The output of a 5:1 planetary reducer needs a part that carries three planets and drives a pinion with 9.1 N m at peak, while the teeth push sideways with 495 N. Counted from the shaft's front end, the pinion (12 mm bore, 4 mm key) ends at 19.5 mm, a 15 mm seal runs from 23.5 to 30.5, a 6002 bearing (15 mm bore) from 33.5 to 42.5, held by a 15 x 1 mm shaft circlip in front, and a 6803 (17 mm bore) from 65.8 to 70.8, and the tooth force acts at 5 mm. The planets, 8.6 mm wide and 14.5 mm across, are centred at 55 mm on an 11.25 mm radius, on 8 mm long needle cages and 5 x 16 mm pins between 0.5 mm washers, each sunk 0.3 mm into the planet's face; a 10 mm sun enters from behind as far as 50 mm and its 15 mm hub as far as 70.8, the ring's teeth leave 35.1 mm, and a bearing boss bored 32 mm ends at 46.5. Yearly need: 3,000.

A separate carrier would need a joint that passes the full 9.1 N m, so carrier and shaft are one piece, turned from heat-treated 42CrMo4 with the journals ground. The bearings stand on both sides of the planets.

The cage is 33 mm across and 17 mm long, 1 mm clear of the ring's teeth. Three windows, 18 mm wide and 9.25 mm long, take each planet with its washers and 0.25 mm of play, and leave cheeks of 3.9 mm. The pins press in from behind and stop on a floor; a 3 mm hole lets them be driven out. A 12 mm bore admits the sun. The front rim has a 1.2 mm chamfer, since the bearing boss ends in the same plane.

The weakest section is the rear end of the keyway, where a circle of 9.5 mm is left: it sees 68 N/mm² in bending (495 N x 11.5 mm) and 54 in torsion, before the notch. The seal's track is 14.95 mm, so the bearing slides over it easily.

CAD program (FreeCAD, mm):

```python
"""Carrier. Planet carrier and output shaft in one.

Stations count along the axis from the motor's face, 111 mm behind the shaft's front end, and are negative toward the front.
In the solid, z = 0 is the shaft's front end and Z points to the rear.
"""

import FreeCAD as App
import Part
from FreeCAD import Vector
from math import cos, radians, sin, sqrt, tan

LEAD_IN = 0.4
LOCATING = 0.01
BEARING_FIT = 0.006
PITCH = {2: 0.4, 3: 0.5, 4: 0.7, 5: 0.8}
OUTPUT_BEARING = (15, 32, 9)
CARRIER_BEARING = (17, 26, 5)
NEEDLES = (5, 8, 8)
SEAL_TRACK_D = 14.95  # within the seal's h11, so that the 6002 slides over it
SHAFT_CLIP = (14.3, 1, 1.1)
PINION_FRONT = -111.5
PINION_L, OUTPUT_D = 20, 12
KEY_W = 4
KEY_L = 14
KEYWAY_DEPTH = 2.5
KEY_AT = PINION_FRONT + PINION_L / 2
END_THREAD = 10
OUTPUT_BEARING_AT = -77.5
CARRIER_BEARING_AT = -45.2
MODULE = 0.5
SUN_TEETH = 18
PLANET_TEETH = 27
PLANET_R = MODULE * (SUN_TEETH + PLANET_TEETH) / 2
PLANET_ANGLES = (0, 120, 240)
MESH_AT = -56
SUN_W = 10
THRUST_T = 0.5
THRUST_PLAY = 0.25
CARRIER_D, CARRIER_L, CARRIER_BORE, FRONT_SHOULDER_D, REAR_SHOULDER_D = 33, 17, 12, 17.2, 19
CARRIER_END = PINION_FRONT + 0.5
WINDOW_W, WINDOW_H, WINDOW_CORNER, WINDOW_FLOOR = 18, NEEDLES[2] + 2 * THRUST_T + THRUST_PLAY, 3, 2.5
PIN_L, PIN_HOLE, PIN_DRILL, PIN_VENT = 16, 4.99, 4.8, 3
HUB_FRONT = -40.2


def polar(r, angle):
    return r * cos(radians(angle)), r * sin(radians(angle))


def profile(origin, *corners):
    """Corners (diameter, station, break) as (radius, z, break) of a piece whose origin lies at that station."""
    return [(d / 2, station - origin, size[0] if size else 0) for d, station, *size in corners]


def outline(corners):
    """A face in the XZ plane through corners; each right angle is broken by its third number: a chamfer, or a radius if it is negative."""
    points = [Vector(u, 0, v) for u, v, _ in corners]
    broken = []
    for i, (_, _, size) in enumerate(corners):
        corner = points[i]
        if not size:
            broken.append([corner])
            continue
        before = (points[i - 1] - corner).normalize() * abs(size)
        after = (points[(i + 1) % len(points)] - corner).normalize() * abs(size)
        if size > 0:
            broken.append([corner + before, corner + after])
        else:
            middle = corner + (before + after) * (1 - sqrt(0.5))
            broken.append([corner + before, middle, corner + after])
    edges = []
    for i, ends in enumerate(broken):
        edges.append(Part.LineSegment(broken[i - 1][-1], ends[0]).toShape())
        if len(ends) == 2:
            edges.append(Part.LineSegment(*ends).toShape())
        elif len(ends) == 3:
            edges.append(Part.Arc(*ends).toShape())
    return Part.Face(Part.Wire(edges))


def turned(face):
    """The solid of a half section turned about Z."""
    return face.revolve(Vector(0, 0, 0), Vector(0, 0, 1), 360)


def within(contour):
    """The half section between a turned contour and the axis."""
    (r0, z0, _), (r1, z1, _) = contour[0], contour[-1]
    return outline([(0, z0, 0)] * (r0 > 0) + contour + [(0, z1, 0)] * (r1 > 0))


def band(inner_d, outer_d, z, height):
    """The half section of a plain ring."""
    return outline([(inner_d / 2, z, 0), (outer_d / 2, z, 0), (outer_d / 2, z + height, 0), (inner_d / 2, z + height, 0)])


def tap_drill(size):
    return size - PITCH[size]


def drill_depth(size, thread):
    """Depth of the full diameter under a blind thread."""
    return thread + 2 * PITCH[size]


def point(d):
    """Length of a 118 degree drill point."""
    return d / 2 / tan(radians(59))


def blind_hole(d, depth, thread_d=0, thread=0):
    """The tool that leaves a blind hole from z = 0 down, with the drill's point, and a thread at its major diameter."""
    mouth = [(thread_d / 2, 0, 0), (thread_d / 2, -thread, 0), (d / 2, -thread, 0)] if thread else [(d / 2, 0, 0)]
    return turned(within(mouth + [(d / 2, -depth, 0), (0, -depth - point(d), 0)]))


def tapped_hole(size, thread):
    return blind_hole(tap_drill(size), drill_depth(size, thread), size, thread)


OUTPUT_BEARING_END = OUTPUT_BEARING_AT + OUTPUT_BEARING[2]
CARRIER_FRONT, CARRIER_REAR = MESH_AT - CARRIER_L / 2, MESH_AT + CARRIER_L / 2
PINION_SEAT = PINION_FRONT + PINION_L
SUN_AT = MESH_AT - SUN_W / 2
CARRIER_BACK, CARRIER_BORE_END = HUB_FRONT - 0.7, SUN_AT - 1
CARRIER_OUTSIDE = profile(
    CARRIER_END, (0, CARRIER_END),
    (OUTPUT_D - LOCATING, CARRIER_END, LEAD_IN), (OUTPUT_D - LOCATING, PINION_SEAT),  # pinion seat, 12 h6
    (OUTPUT_BEARING[0] + BEARING_FIT, PINION_SEAT, LEAD_IN), (OUTPUT_BEARING[0] + BEARING_FIT, OUTPUT_BEARING_END),  # 6002, k5
    (FRONT_SHOULDER_D, OUTPUT_BEARING_END), (FRONT_SHOULDER_D, CARRIER_FRONT, -0.4),
    (CARRIER_D, CARRIER_FRONT, 1.2), (CARRIER_D, CARRIER_REAR, LEAD_IN),  # cage; the large chamfer clears the bearing's boss
    (REAR_SHOULDER_D, CARRIER_REAR, -0.4), (REAR_SHOULDER_D, CARRIER_BEARING_AT),
    (CARRIER_BEARING[0] + BEARING_FIT, CARRIER_BEARING_AT), (CARRIER_BEARING[0] + BEARING_FIT, CARRIER_BACK, LEAD_IN),  # 6803, k5
    (0, CARRIER_BACK))


def keyway(shaft_d, length):
    """The cutter's room for a closed keyway on +X, about z = 0."""
    x, r = shaft_d / 2 - KEYWAY_DEPTH, KEY_W / 2
    h = length / 2 - r
    slot = Part.Wire([
        Part.LineSegment(Vector(x, r, -h), Vector(x, r, h)).toShape(),
        Part.Arc(Vector(x, r, h), Vector(x, 0, h + r), Vector(x, -r, h)).toShape(),
        Part.LineSegment(Vector(x, -r, h), Vector(x, -r, -h)).toShape(),
        Part.Arc(Vector(x, -r, -h), Vector(x, 0, -h - r), Vector(x, r, -h)).toShape(),
    ])
    return Part.Face(slot).extrude(Vector(KEY_W, 0, 0))


z = lambda station: station - CARRIER_END
carrier = turned(within(CARRIER_OUTSIDE))
carrier = carrier.cut(turned(band(SEAL_TRACK_D, CARRIER_D, z(PINION_SEAT), OUTPUT_BEARING_AT - PINION_SEAT)))
carrier = carrier.cut(turned(band(SHAFT_CLIP[0], CARRIER_D, z(OUTPUT_BEARING_AT) - SHAFT_CLIP[2], SHAFT_CLIP[2])))
carrier = carrier.cut(blind_hole(CARRIER_BORE, CARRIER_BACK - CARRIER_BORE_END).translated(Vector(0, 0, z(CARRIER_BACK))))

window = Part.makeBox(CARRIER_D, WINDOW_W, WINDOW_H, Vector(WINDOW_FLOOR, -WINDOW_W / 2, z(MESH_AT) - WINDOW_H / 2))
window = window.makeFillet(WINDOW_CORNER, [e for e in window.Edges if e.BoundBox.XLength > CARRIER_D / 2])
for angle in PLANET_ANGLES:
    carrier = carrier.cut(window.rotated(Vector(0, 0, 0), Vector(0, 0, 1), angle))

# Each pin stops on the floor of its hole; the small hole lets it be driven out
seat = [(PIN_HOLE / 2, 3, 0), (PIN_HOLE / 2, 0.5 - PIN_L, 0), (PIN_DRILL / 2, 0.5 - PIN_L, 0), (PIN_DRILL / 2, -PIN_L, 0)]
pin_room = turned(within(seat))
for a in PLANET_ANGLES:
    x, y = polar(PLANET_R, a)
    carrier = carrier.cut(pin_room.translated(Vector(x, y, z(CARRIER_REAR))))
    carrier = carrier.cut(Part.makeCylinder(PIN_VENT / 2, CARRIER_L + 2, Vector(x, y, z(CARRIER_FRONT) - 1)))

carrier = carrier.cut(keyway(OUTPUT_D, KEY_L).translated(Vector(0, 0, z(KEY_AT))))
carrier = carrier.cut(tapped_hole(5, END_THREAD).rotated(Vector(0, 0, 0), Vector(1, 0, 0), 180))

result = carrier.removeSplitter()
Part.show(result)
```
